We need a fixed hollow axle that bolts to a robot's frame, carries the inboard bearing of a belt pulley and houses a gearmotor. Forty a year. Measure z outboard from the frame's face.

The frame has a 40 mm bore, six M6 threads on a 52 mm circle from 30° and holes for two 5 mm dowels at radius 26.5, ±120°. The bearing is 75 × 95 × 10 mm, from z 33 to 43. It is already in its pulley when the axle is pushed through from outboard, and the axle must stop it on the outboard side.

At z 84 a drive housing 90 mm across is held by eight M4 screws on a 75 mm circle from 22.5°, with a 64 mm pilot. The gearmotor hangs inward from z 81: 43 mm across down to z 13, then 28 mm across down to z −13. Its leads, and the frame's wiring that enters beside the bore at 0°, must reach the outside between z 47 and 84.

Worst loads: 670 N upwards at z 207, 1,040 N of belt pull, horizontal, at z 87, and the drive's torque about the axle, up to 180 N m, where its clutch slips.

Pilot, bearing seat and housing bore must share one axis, so this is a turned part, in 6061. A tube 70 mm outside and 64 mm inside clears the 43 mm gearmotor and leaves a 3 mm wall.

The loads bend it at the frame with 670 × 0.207 = 139 N m and 1,040 × 0.087 = 90 N m at right angles, together 166 N m. The tube's section modulus is about 10,100 mm³, so the bending stress is about 16 MPa. The torque adds a shear of 180,000 / 20,200 = 9 MPa, which makes √(16² + 3 × 9²), about 22 MPa together. The slot takes a tenth of the wall, and the housing screwed to the flange bridges its open end, so the shear there is only about 10 MPa.

The bearing seat is 74.99 mm, so the inner ring slides on. An 80 mm collar just outboard of it is the stop. The end grows to a 90 mm flange, 14 mm thick, to hold the M4 threads.

The floor takes the M6 heads inside the tube. Its 34 mm hole lets the narrow rear of the motor through into the frame. A 21 mm slot, open at the outboard end, takes the leads out, and a notch in the floor brings the frame's wiring in.

CAD program (CadQuery, mm):

```python
"""Axle base.

The solid's Z 0 is the pilot's inboard end, 3 mm inside the frame's face (z -3).
Stations in the code count from the robot's middle plane, 19 mm (SPINE_T) inboard of that face: z = station - 19.
"""

import math
import cadquery as cq

SPINE_T = 19
PILOT_D, BASE_PCD, DOWEL_R, CABLE_R, CABLE_W, LEAD_SLOT, LEAD_SLOT_AT = 40, 52, 26.5, 27, 10, 21, 66
BASE_AT, BASE_FLOOR, BASE_FLANGE, BASE_END, BASE_D, BASE_BORE, HOUSING_D = 16, 25, 89, 103, 70, 64, 90
BIG_BEARING, BIG_AT = (75, 95, 10), 52  # 6815
SPLINE_PCD = 75
FIT = 0.04
PRESS = 0.02
THREAD_PITCH = {2: 0.4, 3: 0.5, 4: 0.7, 5: 0.8, 6: 1, 8: 1.25, 12: 1.5}
TAP_DRILL = {2: 1.6, 3: 2.5, 4: 3.3, 5: 4.2, 6: 5, 8: 6.8, 12: 10.5}
CLEARANCE = {2: 2.4, 3: 3.4, 4: 4.5, 5: 5.5, 6: 6.6, 8: 9}


def polar(r, angle):
    return r * math.cos(math.radians(angle)), r * math.sin(math.radians(angle))


def ring(pcd, count, start=0):
    return [polar(pcd / 2, start + 360 * k / count) for k in range(count)]


def broken(points):
    """A turned contour of (diameter, station) or (diameter, station, chamfer), with its chamfers worked in."""
    out = []
    for k, (d, z, *edge) in enumerate(points):
        if not edge:
            out.append((d, z))
        for d2, z2, *_ in (points[k - 1], points[(k + 1) % len(points)]) if edge else ():
            share = edge[0] / math.hypot((d2 - d) / 2, z2 - z)
            out.append((d + (d2 - d) * share, z + (z2 - z) * share))
    return out


def contour(outside, inside):
    """Both contours from the inboard face outward, with Z from that face."""
    return [(d, z - outside[0][1]) for d, z in broken(outside + inside[::-1])]


BASE_BOLTS, BASE_DOWELS = ring(BASE_PCD, 6, 30), [polar(DOWEL_R, s * 120) for s in (-1, 1)]

BASE_NOTCH = CABLE_R + CABLE_W / 2 - 0.5
BIG_END, BIG_SEAT = BIG_AT + BIG_BEARING[2], BIG_BEARING[0] - PRESS / 2
BASE_OUT = [(PILOT_D - FIT, BASE_AT, 0.5), (PILOT_D - FIT, SPINE_T), (BASE_D, SPINE_T, 0.5), (BASE_D, BIG_AT - 1), (BIG_SEAT, BIG_AT - 1, 0.8), (BIG_SEAT, BIG_END), (80, BIG_END), (80, BIG_END + 3),
            (BASE_D, BIG_END + 3), (BASE_D, BASE_FLANGE), (HOUSING_D, BASE_FLANGE), (HOUSING_D, BASE_END, 0.5)]
BASE_IN = [(34, BASE_AT), (34, BASE_FLOOR), (BASE_BORE, BASE_FLOOR), (BASE_BORE, BASE_END, 0.5)]
SPLINE_BOLTS = ring(SPLINE_PCD, 8, 22.5)


def make_axle_base():
    floor, end = BASE_FLOOR - BASE_AT, BASE_END - BASE_AT
    base = (
        cq.Workplane("XZ")
        .polyline([(d / 2, z) for d, z in contour(BASE_OUT, BASE_IN)])
        .close()
        .revolve(360, (0, 0, 0), (0, 1, 0))
    )

    # A notch at the bore's side: the plugs pass the bore, and their leads then lie in the notch.
    base = (
        base.copyWorkplane(cq.Workplane("XY", origin=(0, 0, floor)))
        .pushPoints(BASE_BOLTS)
        .hole(CLEARANCE[6], floor)
        .pushPoints(BASE_DOWELS)
        .hole(5, floor)
        .moveTo(BASE_NOTCH / 2, 0)
        .slot2D(BASE_NOTCH, CABLE_W)
        .cutBlind(-floor)
    )

    # The way of the leads from inside the axle to their plugs outside it.
    x0, x1 = BASE_BORE / 2 - 10, HOUSING_D / 2 + 8
    return (
        base.copyWorkplane(cq.Workplane("XY", origin=(0, 0, end)))
        .pushPoints(SPLINE_BOLTS)
        .hole(4, 9.5)
        .pushPoints(SPLINE_BOLTS)
        .hole(TAP_DRILL[4], 9.5 + 3 * THREAD_PITCH[4])
        .moveTo((x0 + x1) / 2, 0)
        .rect(x1 - x0, LEAD_SLOT)
        .cutBlind(LEAD_SLOT_AT - BASE_END)
    )


result = make_axle_base()
```
